- Clamps the fixed axle of a hub motor in its aluminium carrier and keeps it from turning.
- Axle: 16 mm diameter with a flat 10.6 mm wide. The flat stands 0.5 mm above the carrier's floor.
- Carrier: floor 32 mm wide and level for 49 mm between its corner radii, the axle crossing its middle. Four tapped M5 holes, 32 mm apart across the axle and 16 mm along it.
- Motor torque: up to 15 N m, either way.
- At full wheel travel a 15 mm rubber buffer meets the top face, in the middle.
- Damp indoor air. 600 a year.

The flat can only push back within half its width, so 15 N m needs at least 15 / 0.0053 = 2.8 kN of clamping. Four M5 screws at a modest 2 kN each give 8 kN.

That force bends the cap over the flat: 4 kN × (16 − 2.65) mm = 53 N m. A section 30 × 10 mm takes it at 107 MPa. At 6 mm thickness it would be 297 MPa, past the yield of mild steel, so I stay at 10 mm.

The outline is a plain rectangle, 48 × 30 mm, which stands 0.5 mm over the level floor, clear of the corner radii. It needs no machined profile: bright flat bar is sawn to length, drilled with four 5.5 mm holes in a jig, tumbled and zinc plated. The flat top serves as the buffer's stop.

The part in FreeCAD (millimetres):

```python
"""Axle cap."""

import FreeCAD as App
import Part
from FreeCAD import Vector

CLEAR = {3: 3.4, 4: 4.5, 5: 5.5, 6: 6.6}
CAP_L, CAP_W, CAP_T, CAP_HOLES_X, CAP_HOLES_Y = 48, 30, 10, 32, 16
SIDES = (-1, 1)


def grid(dx, dy, at=(0, 0)):
    """Four points dx by dy apart: the pair at -y, then the pair at +y."""
    return [(at[0] + sx * dx / 2, at[1] + sy * dy / 2) for sy in SIDES for sx in SIDES]


CAP_SCREWS = grid(CAP_HOLES_X, CAP_HOLES_Y)


def holes(points, d, depth):
    """Cylinders to cut, from z = 0 up."""
    return [Part.makeCylinder(d / 2, depth, Vector(x, y, 0)) for x, y in points]


cap = Part.makeBox(CAP_L, CAP_W, CAP_T, Vector(-CAP_L / 2, -CAP_W / 2, 0))
cap = cap.cut(holes(CAP_SCREWS, CLEAR[5], CAP_T))

result = cap
Part.show(result)
```
